Dust, splashed coolant and oil must be kept out of a robot's elbow housing where a cast cover closes its rear opening. Both joint faces are machined flat and share an outline 136 mm wide and 110 high, with 28 mm radii at the top corners, 6 mm at the bottom, and a top edge that rises 1.5 mm to its middle. Measured from the outline's centre, four M5 screws stand at 60 mm to each side, at heights -45 and +21; the housing's opening is 108 × 95.5 mm, centred 1.25 mm low, and the cover's rim is about 4 mm wide with round bosses of 8 mm radius at the screws. The cover comes off for service, and 400 seals are needed a year.

The joint is flat and is opened for service, so a loose flat gasket suits it better than sealant. I take nitrile rubber, which stands oil and coolant, in 1 mm sheet. The screws squeeze it to 0.8 mm, a fifth, enough to follow two machined faces.

The outside follows the joint. The band is 6 mm wide: it covers the cover's 4 mm rim with some room for misplacement, and still lies on the housing's narrowest land, which is 6 mm along the bottom edge.

At each screw the band swells into an eye of 6.5 mm radius round a 5.5 mm hole, which leaves 3.75 mm of rubber round the screw and stays on the cover's boss. The screws also hold the gasket in place while the cover goes on. One cut from sheet makes the whole part, with no mould to pay for.

The part in CadQuery (millimetres):

```python
"""Rear gasket."""

import cadquery as cq

GASKET = 1
CLEAR = {3: 3.4, 4: 4.5, 5: 5.5, 6: 6.6, 8: 9, 10: 11, 12: 13.5, 16: 18}
ELBOW_TOP = 208
ELBOW_HALF = 68
ELBOW_ROUND = 28
REAR_LOW = 98
REAR_SCREWS = [(side * 60, z) for side in (1, -1) for z in (108, 174)]  # y, z


def gable(inset=0, low=REAR_LOW):
    """The joint's outline seen from the rear: y across, z up from the elbow's hinge axis."""
    half, top = ELBOW_HALF - inset, ELBOW_TOP - inset
    return (
        cq.Workplane("XY")
        .polyline([(-half, low), (half, low), (half, top - 1.5), (0, top), (-half, top - 1.5)])
        .close()
        .extrude(GASKET)
        .edges("|Z")
        .filter(lambda e: abs(e.Center().y - (top - 1.5)) < 0.01)
        .fillet(ELBOW_ROUND - inset)
        .edges("|Z")
        .filter(lambda e: abs(e.Center().y - low) < 0.01)
        .fillet(6)
    )


REAR_MIDDLE = (ELBOW_TOP + REAR_LOW) / 2
REAR_POINTS = [(y, z - REAR_MIDDLE) for y, z in REAR_SCREWS]


def rear_outline(inset):
    return gable(inset, REAR_LOW + inset).translate((0, -REAR_MIDDLE, 0))


width = 6
screw = 5

bosses = cq.Workplane("XY").pushPoints(REAR_POINTS).circle(screw + 1.5).extrude(GASKET)
holes = cq.Workplane("XY").pushPoints(REAR_POINTS).circle(CLEAR[screw] / 2).extrude(GASKET)

opening = rear_outline(width).cut(bosses)
result = rear_outline(0).cut(opening).cut(holes)
```
